- A guard for the angle sensor on the outside of an exoskeleton's ankle: it keeps knocks off the sensor's board and the screws round it.
- It sits on the end of a round metal cup, 56 across and 25 high. Datum: that end face and the cup's axis.
- The board, 40 across, lies sunk in the cup and must stay visible.
- Three M3 screws on a 49 circle, at 90°, 210° and 330°, hold the cup from this end. Their heads are 3 high.
- A lead leaves the cup's side 16 or more below the end face.
- The shank's cover has an 86 opening round the same axis.
- Ten a year; near the floor, among feet and furniture.

The cup's own three screws can hold the guard too, so it needs no fixing of its own. A web 7 thick lies over the cup's end, with 3.4 holes for them. Its 42 bore leaves the whole 40 mm board in view.

Round the web runs a thick collar, 78 across, which stays 4 clear of the cover's opening. It rises 9 above the cup's face. The screw heads end at 8, so a flat object meets the collar first. Its outer edge is rounded by 6 so that things glance off.

Through an open bore, a thing narrower than 42, such as a chair's foot, would strike the board. So a clear polycarbonate disc lies between the cup and the web, 55 across and 2 thick, cut from sheet, with the same three holes. Under 200 N in its middle it bends 2.3, reckoned as a plate that rests freely on the cup's 41 opening, at 2300 N/mm². The board lies 4.4 below it. The disc lifts the guard by 2. The cup's screws are 35 long, so they still reach 35 - 25 - 2 - 3 = 5 into the aluminium behind the cup, which is enough for M3.

With a web only 3 thick, anything narrower than the collar's 56.8 opening could strike the screw heads, which lie only 1 below its top. So the web is level with the collar's top, and a slot 7 wide and 4 deep runs from the bore round each head. Only a thing narrower than 7, or a rounded one narrower than 13, can still reach one.

Below the face the collar reaches 8 down the cup's side, with 0.4 of clearance all round. It ends 8 short of the lead. The screws centre the guard, as their holes leave only 0.2 round them.

At ten a year I print it in PA12 powder, lying flat. The nylon is tough, and the collar is solid, 10.6 thick.

The model, in OpenSCAD:

```openscad
// Ankle ring.

$fn = 180;

circle_r = 24.5;  // the radius on which the cup's screws stand
hub_screws = [90, 210, 330];
eps = 0.01;

// A slot along x, centred on the origin
module slot(length, width) {
    hull()
        for (x = [-length / 2, length / 2])
            translate([x, 0])
                circle(d = width);
}

// z = 0 lies on the clear disc, 2 above the cup's end
module ring() {
    round_r = 6;
    rotate_extrude()
        polygon(concat(
            [[21, 0], [28.4, 0], [28.4, -10], [39, -10]],
            [for (a = [0 : 3 : 90])
                [39 - round_r + round_r * cos(a), 7 - round_r + round_r * sin(a)]],
            [[21, 7]]
        ));
}

difference() {
    ring();

    for (a = hub_screws)
        rotate([0, 0, a]) {
            // a slot from the bore round each screw head
            translate([circle_r - 5, 0, 3])
                linear_extrude(4 + eps)
                    slot(10, 7);

            translate([circle_r, 0, -eps])
                cylinder(d = 3.4, h = 3 + 2 * eps);
        }
}
```
